A strain wave gear's thin steel cup is fixed by its boss to the hub of a robotic arm's joint. This part centres the boss and spreads the screws' force on it.

Heights are along the axis from the hub's seat.

- Boss: 27.2 mm across, 3 mm thick, 10 mm bore. It has holes for six M5 cap screws on a 19 mm circle.
- Hub: a 10 mm bore, 2 mm deep, below the seat, and M5 threads under the boss's holes.
- Two 3 mm dowels on a 21.5 mm circle, midway between screws, end 0.2 mm below the boss's upper face. They must not creep out.
- An 8 mm shaft turns through the middle.
- The gear's turning hub starts at 13 mm; the screw heads are 5 mm high.
- Torque through the boss: 49 N·m, and 94 N·m on a hard stop.
- Six a year.

Boss and hub both have a 10 mm bore, so one nose through both centres the cup. It is 9.985 mm across and 5 mm long: 3 mm through the boss and 2 mm into the hub. Turning nose and flange in one chucking keeps them true to each other.

The bore is 8.4 mm, which leaves 0.2 mm round the shaft and a nose wall of 0.8 mm.

The flange has the boss's own diameter, 27.2 mm, and presses on all of it. Friction under it has to carry most of the torque, so M5 heads must not sink into the metal; 303 stainless stands that better than aluminium and turns well. At 2.5 mm thick, with 5 mm heads on top, the stack ends at 10.5 mm and clears the turning hub by 2.5 mm.

Besides the bore, only the six 5.5 mm screw holes go through. The flange is closed above the dowels and so traps them.

The model, in FreeCAD:

```python
"""Large flexspline clamp. z = 0 is the hub's back face; the hub's seat, from which the brief counts, is at z = 10.5."""

import math
import FreeCAD as App
import Part
from FreeCAD import Vector

LEAD = 0.3  # lead-in chamfer
CLEAR = {5: 5.5}  # ISO 273
CLAMP_T, CLAMP_NOSE, CLOSE_FIT = 2.5, 2, 0.015  # the flexspline's clamp reaches through the boss and this far into the hub
SHAFT_ROOM = 0.2
CUP_SCREWS = 6

floor = (3, 10.5)  # z of the back of the hub's floor and of the flexspline's seat
cup = (43, 27.2, 3, 10)  # flexspline: outside, boss, boss thickness, bore
generator = (8, 18, 19.5, 32.5)  # its Oldham hub: bore, outside, length; the whole set's length
cup_screw = (5, 12, 19)  # thread, length, circle


def chamfered(points):
    """A third number at a corner is its chamfer."""
    out = []
    for k, p in enumerate(points):
        corner = Vector(p[0], 0, p[1])
        if len(p) == 2:
            out.append(corner)
            continue
        for j in (k - 1, k + 1):
            q = points[j % len(points)]
            way = Vector(q[0], 0, q[1]) - corner
            way.normalize()
            out.append(corner + way * p[2])
    return out


def outline(points):
    corners = chamfered(points)
    return Part.Face(Part.makePolygon(corners + [corners[0]]))


def clamp_top():
    return floor[1] + cup[2] + CLAMP_T


def clamp_profile():
    bore, nose, rim, tip, top = generator[0] / 2 + SHAFT_ROOM, (cup[3] - CLOSE_FIT) / 2, cup[1] / 2, floor[1] - CLAMP_NOSE, clamp_top()
    return [(bore, tip), (nose, tip, LEAD), (nose, top - CLAMP_T), (rim, top - CLAMP_T, LEAD), (rim, top, LEAD), (bore, top)]


def clamp_holes():
    holes = []
    for k in range(CUP_SCREWS):
        a = math.radians(15 + 360 * k / CUP_SCREWS)
        place = Vector(cup_screw[2] / 2 * math.cos(a), cup_screw[2] / 2 * math.sin(a), clamp_top() - CLAMP_T)
        holes.append(Part.makeCylinder(CLEAR[cup_screw[0]] / 2, CLAMP_T, place))
    return holes


def make_cup_clamp():
    """Its nose centres the bore of the flexspline's boss in the hub; its flange presses the boss on the hub and covers the dowels"""
    clamp = outline(clamp_profile()).revolve(Vector(0, 0, 0), Vector(0, 0, 1), 360)
    return clamp.cut(clamp_holes())


result = make_cup_clamp()
Part.show(result)
```
